- One of 24 stacked rings that carry and insulate a furnace's heating coils, at up to 1,200 °C in air. Zones repeat every 25.4 mm, including a soft gasket squeezed to 2.4 mm, which is cut out around coil and rods.
- Coil: wound on an alumina former, 109 mm outside, 98 mm bore, 22.5 mm high, ± 1% from firing. With wire and rods it weighs about 0.15 kg. It must be free to grow.
- Two 3 mm rods, one 19.8 mm above the other, run outward from 68 mm radius. The coil's ends leave the former 30° to either side and are welded along the rods, reaching 2.6 mm off their middle. Coil and rods go in as one piece, from above. A fibre strip, 6 mm thick and 14 mm high, then closes the way between the rods, from 68 mm radius outward.
- A 3 mm thermocouple enters 45° from the rods, 12.7 mm above the underside. Its tip, at 62 mm radius, must face the winding. One zone has a second, 8 mm nearer the rods.
- Outside: an insulating ring with a 200.2 mm bore.
- 288 a year, all alike.

Ceramic fibre board of the 1,400 °C class stands the heat and can be routed, so 288 rings a year need no mould. I buy it pre-fired, because fresh board would shrink at 1,200 °C. It is faced to 23 mm, which with the 2.4 mm gasket gives the 25.4 mm zone. The dust of fired board harms the lungs, so it is cut under extraction and with a mask.

The former stands on a 2 mm lip with a 100 mm bore. The lip reaches 4.5 mm under it and bears only about 1.5 N. The seat above is 111 mm wide, 1 mm clear all round for firing scatter and growth.

The rods are already welded to the coil, so holes would not do. A 6 mm slit through the full height lets them drop in and leaves 0.4 mm beside the welded wire. Where the coil's ends bend outward, a 50 mm round bay gives them room to move.

The thermocouple comes through a 6 mm hole into a 26 mm pocket that opens to the winding, so it reads the heater and not the fibre. Every ring has the second hole too, so any ring fits any zone. The outside is 200 mm, which leaves 0.1 mm for cement.

The part in build123d (millimetres):

```python
"""Heater ring. The origin lies on its axis, 12.7 above its underside; the rods run toward +X."""

from build123d import *

ZONE = 25.4
BORE = 100
RING_D = 200
BACKING_D = 351
RING_H = 23
RING_LIP = 2
RING_TOP = RING_H - ZONE / 2  # on each zone a soft gasket of 3 is squeezed by a fifth; it takes up its rings' error and shrinkage, so that these don't add up
RING_SEAT = 111
RING_HOLE = 6
RING_POCKET = 26
RING_BAY = 50
RING_BAY_X = 41
RING_SLIT = 6
PROBE_TIP_R = 62
PLUG_T = 8
RIGHT = (1, 0, 0)
HIGH = (Align.CENTER, Align.CENTER, Align.MAX)


def seat(point, way, across=None):
    """A place whose z axis points along way: a hole starts here, and runs the other way."""
    return Plane(origin=point, x_dir=across, z_dir=way).location


POCKET_AT = Rot(0, 0, 45) * Pos(PROBE_TIP_R, -PLUG_T / 2, RING_TOP)  # in a heater ring, between the tips of both probes


def drill(places, d, depth, origin=Location()):
    """Holes that start at these places and run against their z axes, in the piece that stands at origin."""
    with Locations(*[origin.inverse() * place for place in places]):
        Cylinder(d / 2, depth, align=HIGH, mode=Mode.SUBTRACT)


def block(xs, ys, zs, mode=Mode.ADD):
    with Locations((sum(xs) / 2, sum(ys) / 2, sum(zs) / 2)):
        Box(abs(xs[1] - xs[0]), abs(ys[1] - ys[0]), abs(zs[1] - zs[0]), mode=mode)


def disc(d, z0, z1, mode=Mode.ADD):
    with Locations((0, 0, (z0 + z1) / 2)):
        Cylinder(d / 2, abs(z1 - z0), mode=mode)


def span(size):
    return -size / 2, size / 2


def zone_ways():
    """The slit for a zone's lead rods; 45 degrees further on the way of its thermocouple, and beside that one for a limit probe."""
    block((0, BACKING_D), span(RING_SLIT), span(ZONE), Mode.SUBTRACT)
    drill([Rot(0, 0, 45) * seat((BACKING_D / 2, y, 0), RIGHT) for y in (0, -PLUG_T)], RING_HOLE, BACKING_D / 2)


with BuildPart() as ring:
    disc(RING_D, -ZONE / 2, RING_TOP)
    Hole(BORE / 2)
    disc(RING_SEAT, RING_LIP - ZONE / 2, RING_TOP, Mode.SUBTRACT)
    drill([Pos(RING_BAY_X, 0, RING_TOP)], RING_BAY, RING_H)
    drill([POCKET_AT], RING_POCKET, RING_H - RING_LIP)
    zone_ways()

result = ring.part
```
